This is the pin on which a thumb lever swings by 6°. The lever is acetal, 10.7 thick, with a reamed hole of 8.1. It lies flat over a 10 mm aluminium plate, which you may drill; the plate can be reached from below. A thumb pushes one end with 20 N, 52 from the pivot, and a cable pulls the other end the same way, 45 from it, so the pivot takes about 43 N sideways. The lever must swing freely however hard the pivot is tightened, and must not lift off. It is dry there, and no one will oil it. 300 a year.

To keep tightening from clamping the lever, the pivot is a shouldered sleeve that is drawn down on the plate itself. Its 8 mm body is 11.2 long against the lever's 10.7, so 0.5 of play always remains. A flange, 12 across and 2 thick, keeps the lever down.

An M4 thread runs right through, and a screw from below holds the pivot through a plain hole in the plate. A 20 mm screw leaves 10 in the thread.

The side load gives 43 / (8 × 10.7) = 0.5 MPa on the acetal, which is low enough to run dry. Brass is smooth against acetal, doesn't rust and cuts quickly. The pivot is turned, tapped and parted off in one chucking, with a 0.4 chamfer to lead it into the lever.

The part in CadQuery (millimetres):

```python
"""Lever pivot."""

import cadquery as cq

HEAD_T = 10
LEVER_TOP = 21
PIVOT_D = 8

PIVOT_L = LEVER_TOP - HEAD_T + 0.2

pivot = (
    cq.Workplane("XY")
    .circle(PIVOT_D / 2)
    .extrude(PIVOT_L)
    .faces("<Z")
    .chamfer(0.4)
    .faces(">Z")
    .workplane()
    .circle(12 / 2)
    .extrude(2)
    .faces(">Z")
    .workplane()
    .hole(4)
)

result = pivot
```
